Back and side walls of a soccer robot's torso; three a year, indoors, with frequent falls. Sizes in mm: x left, y rearward, z up from the floor tray's underside. Back points are (x,z), side points (y,z).

- Tray: rear flange outside y=57, M2.5 nuts (±12,14), (±34,14); side flanges inside x=±43.8, screws (−19,6.5), (44,6.5); corners reach z=2.4.
- Chest lid outside the walls, fold ending y=−26.8; screws (−21,22), (−21,72), (−21,122).
- Shoulder plates rest at z=142.3; screws (−9.5,136.5) into inside nuts, (±28,135) from behind. The rear fold dips to z=141.1 over x=±31.8.
- Battery bay x=±21.8, z=22.9–135.1; finger notches x=±35, z=46–68; door screws (±29.5,76).
- M2.5 board posts (±35,40), (±35,136); 2 mm screws (±26.8,28), (±33,87.3), (±33,126.7).
- Rocker 11×30 at (−33,107); 7 mm buttons (33,99), (33,115).
- Left wall: 10 mm bushes (−5,124.5), (42,78); USB field 15×14 about (23,90).
- Hips twist it with 2.74 N·m.

Most of the work here is holes in three flat walls, so I cut one blank of 1.2 mm 5052-H32 by laser and fold it twice to a U. The chest lid, screwed along both front edges, closes the U to a tube. The twist then gives a shear flow of only 2,740 / (2 × 87 × 85) = 0.19 N/mm. That flow can't cross the battery opening, so the strips beside it, 8.8 mm wide at the notches, take 2,740 / (4 × 85) = 8.1 N each in bending. Even with no help from the strip above the opening, and a lever of 89 mm from the screws at z 135 to the notches' foot, that gives 8.1 × 89 / (1.2 × 8.8² / 6) = 47 MPa; the sheet yields at about 160 MPa.

The back lies outside the tray's rear flange; the sides lie inside the flanges of tray and lid. The lower edge at z 2.6 and the front edges at y −26.6 each clear a neighbour's fold by 0.2 mm.

Where the shell itself must hold a thread, the holes are 4.2 mm for self-clinching nuts, because 1.2 mm of sheet holds fewer than three turns of M2.5. The four for the tray's side screws sit at z 7.4, which is 4.8 mm from the lower edge, the least that these nuts need. At the brief's z 6.5 they would have only 3.9 mm, and the edge would bulge into its 0.2 mm gap. So I ask the tray's designer to raise the side holes 0.9 mm to z 7.4 and the top of the side flanges from z 10 to 10.9, and the lid's designer to raise the lower edge of the lid's side flanges from z 10.2 to 11.1, before any of the three blanks is cut.

The back's top edge is 1.2 mm lower between x ±32.2, for the shoulder plate's fold. That leaves a strip 6 mm high above the battery opening.

The model, in build123d:

```python
"""Shell. Back and sides of the torso."""

from build123d import *

SHEET = 1.2
CLEAR_M2, CLEAR_M25, CLEAR_26 = 2.2, 2.7, 2.9
CLINCH_HOLE = 4.2  # for self-clinching nuts M2.5
HALF_W, FRONT, BACK = 45, -28, 57
WALL_X = HALF_W - SHEET
BACK_FLAT = WALL_X - 2 * SHEET
STEP_Z = 143.5
SHELL_LOW, SHELL_TOP = 2 * SHEET + 0.2, STEP_Z - SHEET
SHELL_SCREWS = [(x, 14) for x in (-34, -12, 12, 34)]
COLLAR_SCREWS = [(x, 135) for x in (-28, 28)]
FLANGE_SCREWS, TRAY_SCREWS, EAR_SCREW = [(-21, z) for z in (22, 72, 122)], [(y, 7.4) for y in (-19, 44)], (-9.5, 136.5)  # (y, z) in each side wall; the tray's nuts need 4.8 to the lower edge
LEAD_HOLE_D = 10
ARM_LEAD_AT = (-5, 124.5)
ANTENNA_LEAD_AT = (42, 78)
BOARD_T = 1.6
BOARD_Z = 90
BOARD_HOLES = [(x, j * 35) for x in (-46, 50) for j in (-1, 1)]
BOARD_SPACERS = [(y, BOARD_Z - x) for x, y in BOARD_HOLES]
COMPUTER_POST = 3
BOARD_POST = 38
BATTERY_L = 105
BATTERY_Z = 76
BATTERY_PLAY = 0.6
BAY_HALF_W = 21.8
LEAD_ROOM = 6
BAY_LOW, BAY_STOP = (BATTERY_Z + i * (BATTERY_L / 2 + BATTERY_PLAY) for i in (-1, 1))
BAY_TOP = BAY_STOP + LEAD_ROOM
NOTCH_X = 35
NOTCH_LOW = 46
NOTCH_TOP = 68
GUARD_X = 33
GUARD_Z = 107
GUARD_PITCH = 39.4
SWITCH_L = 30
SWITCH_W = 11
SWITCH_AT, BUTTONS_AT = (-GUARD_X, GUARD_Z), [(GUARD_X, GUARD_Z + i * 8) for i in (-1, 1)]
GUARD_SCREWS = [(i * GUARD_X, GUARD_Z + j * GUARD_PITCH / 2) for i in (-1, 1) for j in (-1, 1)]
HOLDER_SCREWS = [(i * 26.8, 28) for i in (-1, 1)]
DOOR_SCREWS = [(i * 29.5, BATTERY_Z) for i in (-1, 1)]


def across(axis, at):
    """The sketch plane square to an axis: its coordinates are (y, z), (x, z) or (x, y)."""
    return {"x": Plane.YZ.offset(at), "y": Plane.XZ.offset(-at), "z": Plane.XY.offset(at)}[axis]


AXES = {"x": Vector(1, 0, 0), "y": Vector(0, 1, 0), "z": Vector(0, 0, 1)}


def outline(corners, plane=Plane.XY):
    """A polygon through (u, v) or (u, v, radius) corners."""
    with BuildSketch(plane) as sketch:
        Polygon(*[c[:2] for c in corners], align=None)
        for u, v, *radius in corners:
            if radius and radius[0]:
                fillet(sketch.vertices().sort_by_distance((u, v, 0))[0], radius[0])
    return sketch.sketch


def box(u0, u1, v0, v1, radius=0):
    return [(u0, v0, radius), (u1, v0, radius), (u1, v1, radius), (u0, v1, radius)]


def pad(axis, start, end, corners, mode=Mode.ADD):
    extrude(outline(corners, across(axis, min(start, end))), abs(end - start), dir=AXES[axis], mode=mode)


def pocket(axis, start, end, corners):
    pad(axis, start, end, corners, Mode.SUBTRACT)


def bosses(axis, start, end, d, spots=((0, 0),), mode=Mode.ADD):
    with BuildSketch(across(axis, min(start, end))) as sketch:
        with Locations(*spots):
            Circle(d / 2)
    extrude(sketch.sketch, abs(end - start), dir=AXES[axis], mode=mode)


def holes(axis, start, end, d, spots=((0, 0),)):
    bosses(axis, start, end, d, spots, Mode.SUBTRACT)


def bend(centre, first, second, length, t):
    """The bend between two walls of sheet; first and second are their outward normals."""
    first, second = Vector(first).normalized(), Vector(second).normalized()
    axis = first.cross(second).normalized()
    section = outline(box(-length / 2, length / 2, t, 2 * t), Plane(centre, x_dir=axis, z_dir=axis.cross(first)))
    revolve(section, Axis(centre, axis), first.get_angle(second))


def bay_outline(grow):
    """The battery's hatch with its two finger notches."""
    w, radius = BAY_HALF_W + grow, 1 + grow
    edge = [(w, BAY_LOW - grow, radius), (w, NOTCH_LOW - grow, 1), (NOTCH_X + grow, NOTCH_LOW - grow, radius + 4), (NOTCH_X + grow, NOTCH_TOP + grow, radius + 4), (w, NOTCH_TOP + grow, 1), (w, BAY_TOP + grow, radius)]
    return edge + [(-x, *rest) for x, *rest in reversed(edge)]


low, top, y, front, lip = SHELL_LOW, SHELL_TOP, BACK - SHEET, FRONT + SHEET + 0.2, COLLAR_SCREWS[1][0] + 4.2
back, usb_y = ("y", BACK, BACK + SHEET), BACK - BOARD_POST + COMPUTER_POST + BOARD_T + 2
with BuildPart() as shell:
    pad(*back, [(-BACK_FLAT, low), (BACK_FLAT, low), (BACK_FLAT, top), (lip, top), (lip, top - SHEET), (-lip, top - SHEET), (-lip, top), (-BACK_FLAT, top)])
    for side in (-1, 1):
        bend((side * BACK_FLAT, y, (low + top) / 2), (0, 1, 0), (side, 0, 0), top - low, SHEET)
        pad("x", side * (WALL_X - SHEET), side * WALL_X, [(y, low), (y, top), (front, top, 1.5), (front, low, 1)])
    holes("x", -WALL_X, WALL_X, CLINCH_HOLE, FLANGE_SCREWS + TRAY_SCREWS)
    holes("x", -WALL_X, WALL_X, CLEAR_26, [EAR_SCREW])
    holes("x", 0, WALL_X, LEAD_HOLE_D, [ARM_LEAD_AT, ANTENNA_LEAD_AT])
    pocket("x", 0, WALL_X, box(usb_y - 10.5, usb_y + 5, BOARD_Z - 7, BOARD_Z + 7, 2))  # for a USB mini-B plug, and the power lamp
    pocket(*back, bay_outline(0))
    pocket(*back, box(SWITCH_AT[0] - SWITCH_W / 2, SWITCH_AT[0] + SWITCH_W / 2, SWITCH_AT[1] - SWITCH_L / 2, SWITCH_AT[1] + SWITCH_L / 2))
    holes(*back, 7.2, BUTTONS_AT)
    holes(*back, CLEAR_M2, HOLDER_SCREWS + GUARD_SCREWS)
    holes(*back, CLEAR_26, SHELL_SCREWS)
    holes(*back, CLEAR_M25, BOARD_SPACERS)
    holes(*back, CLINCH_HOLE, COLLAR_SCREWS + DOOR_SCREWS)

result = shell.part
```
